Two battery packs lie on a tray in the dry hull of an underwater vehicle. The vehicle rolls too easily, and needs ballast under the tray. Datum: the hull's axis, midway along the packs; x across, y along.

- It adds at least 1.5 N m of righting moment at full heel, and weighs no more than 1.8 kg.
- The tray's underside is 98 mm below the axis. The hull's bore has a radius of 125 mm, and the part slides in along it with the tray. Once the hull is closed, rings of 119 mm inner radius stand in the bore before y -89 and beyond y 88.
- Screw heads 8.5 mm across hang under the tray at x ±50, at y -80, 0 and 80.
- The packs offer M5 threads, 11 mm deep, at x ±15, y ±60, behind the 3 mm tray.
- A compass works 0.6 m away.
- The air is dry, with some condensation.
- Quantity: 30 a year.

Weight counts most where it lies lowest, so I want a dense, flat piece. A bar of 80 x 170 x 15 mm in 316 weighs 1.62 kg with its holes. Its centre is 105.5 mm under the axis: 1.62 x 9.81 x 0.1055 = 1.68 N m. Aluminium of that size would give about a third. Lead would be thinner, but it is soft under screw heads. 316 doesn't rust from condensation and is practically non-magnetic, which suits the compass.

The width leaves almost 6 mm to the tray's screw heads. The lower corners lie 120 mm from the axis, so they pass the bore with 5 mm to spare. They would strike the rings, so the bar must end between them: at 170 mm long it stays 4 mm clear of one and 3 mm of the other.

The bar is sawn from flat stock and drilled. Four countersunk holes take M5 x 25 screws, which go through bar and tray and 7 mm into the packs, with no head hanging below.

The part in build123d (millimetres):

```python
"""Keel bar, drawn upside down: z = 0 is the face against the tray, 98 mm below the hull's axis, and z points down."""

import math
from functools import cache
from build123d import *

CLEAR = {3: 3.4, 4: 4.5, 5: 5.5, 6: 6.6, 8: 9}
SINK = {3: 6.8, 4: 9.1, 5: 11.3}  # ISO 10642 countersinks
KEEL, KEEL_SCREWS = (80, 170, 15), [(sx * 15, sy * 60) for sx in (-1, 1) for sy in (-1, 1)]


def outline(points, plane=Plane.XY):
    """A closed sketch. A third number reaches that point by an arc of that radius (clockwise if positive)."""
    with BuildSketch(plane) as s:
        with BuildLine():
            for a, b in zip(points, [*points[1:], points[0]]):
                RadiusArc(a[:2], b[:2], b[2]) if len(b) > 2 else Line(a[:2], b[:2])
        make_face()
    return s.sketch


def block(x, y, z, places=(Pos(),), mode=Mode.ADD):
    """Boxes between two values on each axis."""
    with Locations(*[p * Pos(sum(x) / 2, sum(y) / 2, sum(z) / 2) for p in places]):
        Box(x[1] - x[0], y[1] - y[0], z[1] - z[0], mode=mode)


def both(half):
    return (-half, half)


def hole(at, d, depth, **more):
    """A drilled hole that goes in against the z of its place; depth is to the end of the full diameter."""
    return dict(at=at, d=d, depth=depth, **more)


def sunk(at, m, depth):
    return hole(at, CLEAR[m], depth, countersink=SINK[m])


def drill(holes):
    """Cuts holes with their drill points, threads at the major diameter and countersinks."""
    cutters = []
    for h in holes:
        r, top, lead = h["d"] / 2, h.get("tap", h.get("ream", h["d"])) / 2, h.get("lead", 0.6)
        edge = [(0, -h["depth"] - r * math.tan(math.radians(h.get("point", 31)))), (r, -h["depth"])]
        if top > r:
            wide = h.get("tap_depth", h["depth"] - 0.5)
            edge += [(r, -wide), (top, -wide)]
        if "countersink" in h:
            edge += [(top, top - h["countersink"] / 2), (h["countersink"] / 2, 0)]
        edge += [(edge[-1][0], lead), (0, lead)]
        cutters.append(h["at"] * Solid.revolve(outline(edge, Plane.XZ).face(), 360, Axis.Z))
    add(cutters, mode=Mode.SUBTRACT)


def flat_spots(points, z=0, way=Pos()):
    return [Pos(x, y, z) * way for x, y in points]


KEEL_HOLES = [sunk(at, 5, KEEL[2] + 0.5) for at in flat_spots(KEEL_SCREWS, KEEL[2])]


@cache
def make_keel_bar():
    with BuildPart() as p:
        block(both(KEEL[0] / 2), both(KEEL[1] / 2), (0, KEEL[2]))
        drill(KEEL_HOLES)
    return p.part


result = make_keel_bar()
```
